The pedestal of a washed-down robot is closed underneath by a 4 mm steel plate, and this part seals that joint to IP67. Origin is the robot's base axis, x forward, y left. The opening in the cast foot is a hexagon with corners at (134, ±92), (5, ±160) and (−183, ±84), rounded 30, 240 and 16 mm. A machined ledge 17 mm wide runs round it. The plate's edge lies 16.5 mm outside the opening. Fourteen M5 screws pass at (120, ±108), (143, ±36), (42, ±141), (−40, ±141), (−113, ±120), (−187, ±86) and (−191.5, ±22). Nothing moves. The only load is screw squeeze and up to a metre of water. Cleaning agents pool under the foot. Make 400 a year.

The joint is flat, still and wetted by cleaning agents, so a flat ring of FKM is enough. It is die cut from 1 mm sheet: one steel-rule die makes the outline and all fourteen holes in a stroke, which suits 400 a year.

The ring is a 6 mm band along the plate's edge, with a round 13 mm tab at each screw. It ends with the plate, 16.5 mm outside the opening, and the 0.5 mm from there to the ledge's outer wall is about what it bulges by when squeezed. The holes are 5.5 mm, so the M5 screws pass without dragging the rubber. At the tightest hole, (42, ±141), the tab is trimmed to the plate's edge, and more than 3 mm of rubber remains on the outside. Every hole keeps more than 3 mm on the inside too, and that is what counts at a screw: water can creep under its head to the thread, whose hole is blind, and this rubber keeps it from the opening.

I plan on a fitted thickness of 0.8 mm, a squeeze of 20%, and a ring as wide as the whole joint misses it by far. Solid rubber yields only by bulging at its edges. A strip of 70 Shore A, 16.5 mm wide and 1 mm thick, is as stiff as about 360 MPa, so 20% would take 72 MPa on 17,150 mm², or 1,200 kN. Fourteen M5 screws at 4.5 kN give 63 kN. That is a squeeze of about 1%, nearly all of it beside the screws, and the joint can leak between them.

That is why the ring is only a narrow band with tabs. It has about 7,550 mm² at a stiffness near 57 MPa, which the same screws squeeze by some 15% on average. The joint then closes to about 0.85 mm, short of the 0.8 mm planned, but the rubber presses at about 8 MPa on average, against 0.01 MPa from a metre of water. No metal stop sets this, so the screws must be tightened evenly, to 4 N m.

The model, in CadQuery:

```python
"""Bottom gasket."""

import cadquery as cq

GASKET = 1
CLEAR = {3: 3.4, 4: 4.5, 5: 5.5, 6: 6.6, 8: 9, 10: 11, 12: 13.5, 16: 18}
FLOOR_OPENING = [(134, 92, 30), (5, 160, 240), (-183, 84, 16)]
FLOOR_BORDER = 17
FLOOR_BAND, FLOOR_TAB = 6, 13  # the band's width, and the tab's diameter at each screw: narrow, so that the screws can squeeze the rubber


def both_sides(half):
    """An outline from its upper half, listed from right to left."""
    return half + [(x, -y) for x, y in reversed(half)]


def plate(grow):
    """The floor opening, grown by an even border and with its corners rounded."""
    body = (
        cq.Workplane("XY")
        .polyline(both_sides([(x, y) for x, y, r in FLOOR_OPENING]))
        .close()
        .offset2D(grow, "intersection")
        .extrude(GASKET)
    )
    for (x, y, r), side in zip(FLOOR_OPENING, (">X", ">Y or <Y", "<X")):
        body = body.edges(f"|Z and ({side})").fillet(r + grow)
    return body


FLOOR_HOLES = [(120, 108), (143, 36), (42, 141), (-40, 141), (-113, 120), (-187, 86), (-191.5, 22)]

edge = FLOOR_BORDER - 0.5
rim = plate(edge)
holes = both_sides(FLOOR_HOLES)

# trimmed where a tab would overhang the plate
tabs = cq.Workplane("XY").pushPoints(holes).circle(FLOOR_TAB / 2).extrude(GASKET).intersect(rim)

result = (
    rim.cut(plate(edge - FLOOR_BAND))
    .union(tabs)
    .cut(cq.Workplane("XY").pushPoints(holes).circle(CLEAR[5] / 2).extrude(GASKET))
)
```
